Two of these per aircraft, 300 a year: the beam that carries a pair of motors, one above the other, and folds for transport. Measure x from the motors' axis towards the body.

- Outer end: the motor plates lie on the arm's top and bottom, 50 mm apart. M3 screws at x 26 and 37 pass into an insert with a 1 mm end lip. Motor leads turn up and down through slots that reach x 17.7.
- Body end: two plates 51.6 mm apart. M4 bolts at x 165 (lock) and 213.5 (pivot) run in bonded bushes with 7 mm shanks.
- Stop: a 6 mm post at x 236.1, 13 mm to one side of the middle line, must meet the arm's side when it is spread.
- Six 2.6 mm leads run inside.

Thrust is 34 N upward at x 0. The same arm should serve left and right. Dry outdoor use.

Leads inside and flat seats above and below point to a rectangular tube. I take stock 20 x 50 x 1 mm 6061-T6, sawn, drilled in a jig and anodised. Its 50 mm height sets the motor plates' spacing directly.

Bending is greatest at the lock: 34 N x 165 mm = 5.6 N m. With the 7.1 mm bush holes and the rounded corners taken out, the modulus is about 1,290 mm³, so the stress is near 4.3 MPa.

The tube starts at x 20, which leaves room for the insert's lip and the leads' turn. The body end is sawn at 40 degrees, 19 beyond the pivot on the middle line. The long side runs 27 past the pivot, so the stop at 22.6 meets full wall. A square cut at 19 would miss it. The slant also widens the mouth for the leads.

Top and bottom are alike, so the arm turned over serves the other side.

The model, in build123d:

```python
"""Front arm."""

import math
from build123d import *

CLEAR = {2: 2.4, 2.5: 2.9, 3: 3.4, 4: 4.5}  # clearance holes
ARM_W, ARM_H, ARM_WALL, ARM_R = 20, 50, 1, 2
ARM_TIP = 20
FRONT_LOCK, FRONT_PIVOT, FRONT_STUB, FRONT_MITRE = 165, 213.5, 19, 40
BUSH_HOLE = 7.1
INSERT_SCREWS = (26, 37)
lock = FRONT_LOCK
pivot = FRONT_PIVOT
stub = FRONT_STUB
mitre = FRONT_MITRE

lean = math.tan(math.radians(mitre)) * ARM_W
with BuildPart() as tube:
    with BuildSketch(Plane.YZ.offset(ARM_TIP)):
        RectangleRounded(ARM_W, ARM_H, ARM_R)
        RectangleRounded(ARM_W - 2 * ARM_WALL, ARM_H - 2 * ARM_WALL, ARM_R - ARM_WALL, mode=Mode.SUBTRACT)
    extrude(amount=pivot + stub + ARM_W - ARM_TIP)
    with BuildSketch():
        Polygon((pivot + stub - lean, -ARM_W), (pivot + stub + 2 * ARM_W, -ARM_W), (pivot + stub + 2 * ARM_W, ARM_W), (pivot + stub + lean, ARM_W), align=None)
    extrude(amount=ARM_H, both=True, mode=Mode.SUBTRACT)
    with Locations((lock, 0), (pivot, 0)):
        Hole(BUSH_HOLE / 2)
    with Locations(*[(x, 0) for x in INSERT_SCREWS]):
        Hole(CLEAR[3] / 2)

result = tube.part
```
